Five bristle tufts sit in pockets on the underside of a rotating ABS brush hub. Something has to shut them in from below for good: that is your piece.

Datum: the hub's flat underside on its axis, z up. The real floor is at z = -6.6.
- The hub's face is 21.1 mm across. The pockets run from a radius of 6.9 out to the rim.
- A round spigot, 7.4 across, stands down from the face to z = -1.6. The head of the hub's screw is sunk in it and must stay within reach.
- The bristles leave the rim just above z = 0 and slope down at about 25°.

The brush turns at 126 rpm and rides over rug edges 3 mm high; keep 4 mm off the floor. A snagged tuft may pull down with 10 N. Dust and damp floors are normal. 100,000 a year.

A plain ring does it. It is moulded in ABS, the hub's own plastic, so that the two can be welded by ultrasound. A weld needs no screws under the tufts and does not come loose when a snagged tuft pulls on it. Two flat faces would melt late and in patches, though, so the ring's upper face has an energy director, the ridge that melts first and makes the weld. It is a pointed ridge of 90°, 0.4 high, running all round at 11 across, between the spigot and the pockets.

The ring is 21.2 across, which covers the pockets out to the rim. Its bore of 7.55 is 0.15 larger than the spigot, which centres it before welding; a lead-in of 0.3 helps it on. The hub's screw stays open through the middle.

At 1.6 thick, once the ridge has melted, the ring ends flush with the spigot and 5 mm above the floor, so a 3 mm rug edge passes under it. If the rug rucks up, the lower edge is bevelled, 2 wide and 0.6 high, and rides up instead of catching. The rim above the bevel keeps its full radius for 1 mm, to support the outer ends of the tuft roots.

CAD program (FreeCAD, mm):

```python
"""Brush cap. Shuts the roots in; its bevel rides over edges. Here z = 0 is the floor, so the brief's datum lies at z = 6.6."""

import FreeCAD as App
import Part
from FreeCAD import Vector

LEAD = 0.3  # lead-in of holes, seats and shaft ends
GLUE = 0.15
HUB_D = 7.4
STAR_R = 10.6
STAR_Z = (6.6, 10.2)
CAP_Z = 5
WELD_R, WELD_H = 5.5, 0.4  # energy director: a ridge of 90° that melts in the weld


def turned(profile):
    """A body of revolution through (radius, height) points."""
    points = [Vector(r, 0, z) for r, z in profile]
    face = Part.Face(Part.makePolygon(points + points[:1]))
    return face.revolve(Vector(0, 0, 0), Vector(0, 0, 1), 360)


bore_r, top = (HUB_D + GLUE) / 2, STAR_Z[0]
cap = turned([(bore_r, CAP_Z), (STAR_R - 2, CAP_Z), (STAR_R, top - 1), (STAR_R, top),
              (WELD_R + WELD_H, top), (WELD_R, top + WELD_H), (WELD_R - WELD_H, top), (bore_r + LEAD, top), (bore_r, top - LEAD)])

result = cap
Part.show(result)
```
